The cap closes the lower end of a small oil-filled shock absorber and joins it to a model crawler's axle. Levels run up the shock from the centre of the foot's ball.

- Foot: a flanged 6.8 mm ball, 7 mm long, in a steel race 8 mm across and 3.2 mm wide. It must tilt. The bracket beside it, 3.5 mm from the centre, has a rounded top of 3.7 mm radius.
- Shock body: its end face sits at 11.3 when tight. Its M13 x 0.75 outside thread starts at 13.2.
- A rubber bladder seals the oil. Its flange, 12 mm across and 1 mm thick, is to be squeezed by a fifth under the body's end. Its hollow side needs air behind it.
- Load: 142 N pushing the shock shut; under 10 N pulling.
- Opened by hand for fresh oil. Mud and splashes.
- 400 a year.

Thread, bladder seat and outside are all round one axis, so I turn the cap from 6061-T6 bar. The eye is then milled to its flats and bored.

The bladder's seat is at 10.5. With the body's end at 11.3 its flange is pressed from 1.0 to 0.8 mm, the fifth that was asked for. The thread is cut down to 12, which is 1.2 mm past the start of the body's thread, so the body lands on rubber and not on the end of the thread. A 9 mm recess below the seat, 1.2 mm deep, gives the bladder its air.

The eye is 3.4 mm thick, with an 8 mm hole for the pressed-in race. Its flats stay 1.8 mm from the bracket, for tilt. The rim round the race is 1 mm at most, but a landing pushes the race toward the solid side. The cup starts at 7.5, clear of the bracket's top. Its open end is a 16 mm band for the fingers, from 15 to 18.5. Oily or muddy fingers slip on a smooth band so low, so it has a straight knurl: 100 grooves, 0.5 mm apart and 0.2 mm deep, 16 mm across the crests. The knurl is rolled before the cup is bored, while the bar behind it is solid; afterwards the wall under the grooves is only 1.3 mm.

CAD program (build123d, mm):

```python
"""Shock cap."""

from build123d import *

CAP_D, CAP, CAP_KNURL, CAP_SEAT, LUG_D, LUG_W, RACE_D = 16, (7.5, 18.5), 15, 10.5, 10, 3.4, 8
THREAD_D = 13
THREAD_PITCH = 0.75
BORE_D = 10
CAP_THREAD = 12  # the cap is tapped past the body's thread, so that the body seats on the bladder
KNURL = 100, 0.2  # grooves, 0.5 mm apart, and their depth; for oily fingers


def discs(*places):
    """Circles (x, y, diameter) as one sketch."""
    with BuildSketch() as sketch:
        for x, y, d in places:
            with Locations((x, y)):
                Circle(d / 2)
    return sketch.sketch


def panel(xs, ys, corner=0):
    with BuildSketch() as sketch:
        with Locations((sum(xs) / 2, sum(ys) / 2)):
            RectangleRounded(abs(xs[1] - xs[0]), abs(ys[1] - ys[0]), corner) if corner else Rectangle(abs(xs[1] - xs[0]), abs(ys[1] - ys[0]))
    return sketch.sketch


def about(size):
    return -size / 2, size / 2


def layer(sketch, low, high, mode=Mode.ADD, plane=Plane.XY):
    """Extrudes a sketch between two levels."""
    extrude(plane.offset(low) * sketch, high - low, dir=plane.z_dir, mode=mode)


def holes(places, d, low, high, plane=Plane.XY):
    layer(discs(*[(*place, d) for place in places]), low, high, Mode.SUBTRACT, plane)


def knurl(d, count, depth):
    """The V-grooves of a straight knurl as one sketch: squares that stand on a corner."""
    with BuildSketch() as sketch:
        with PolarLocations(d / 2, count, 180 / count):
            RegularPolygon(depth, 4)
    return sketch.sketch


UP_X = Plane.YZ  # sketches in (y, z), levels along x
ORIGIN = [(0, 0)]

with BuildPart() as cap:
    with BuildSketch(Plane.XZ):
        with BuildLine():
            Polyline((LUG_D / 2, 0), (LUG_D / 2, CAP[0]), (CAP_D / 2 - 1.8, CAP[0]), (CAP_D / 2 - 0.3, CAP[0] + 1.5), (CAP_D / 2 - 0.3, CAP_KNURL - 0.3), (CAP_D / 2, CAP_KNURL),
                     (CAP_D / 2, CAP[1] - 0.3), (CAP_D / 2 - 0.3, CAP[1]), (0, CAP[1]), (0, -LUG_D / 2))
            RadiusArc((0, -LUG_D / 2), (LUG_D / 2, 0), -LUG_D / 2)
        make_face()
    revolve(axis=Axis.Z)
    for d, level in ((THREAD_D, CAP_THREAD), (THREAD_D - THREAD_PITCH, CAP_SEAT), (BORE_D - 1, CAP_SEAT - 1.2)):
        holes(ORIGIN, d, level, CAP[1])
    for way in (-1, 1):
        layer(panel((way * LUG_W / 2, way * CAP_D), about(CAP_D)), -LUG_D, CAP[0], Mode.SUBTRACT)
    holes(ORIGIN, RACE_D, *about(LUG_W), UP_X)
    layer(knurl(CAP_D, *KNURL), CAP_KNURL - 0.3, CAP[1], Mode.SUBTRACT)

result = cap.part
```
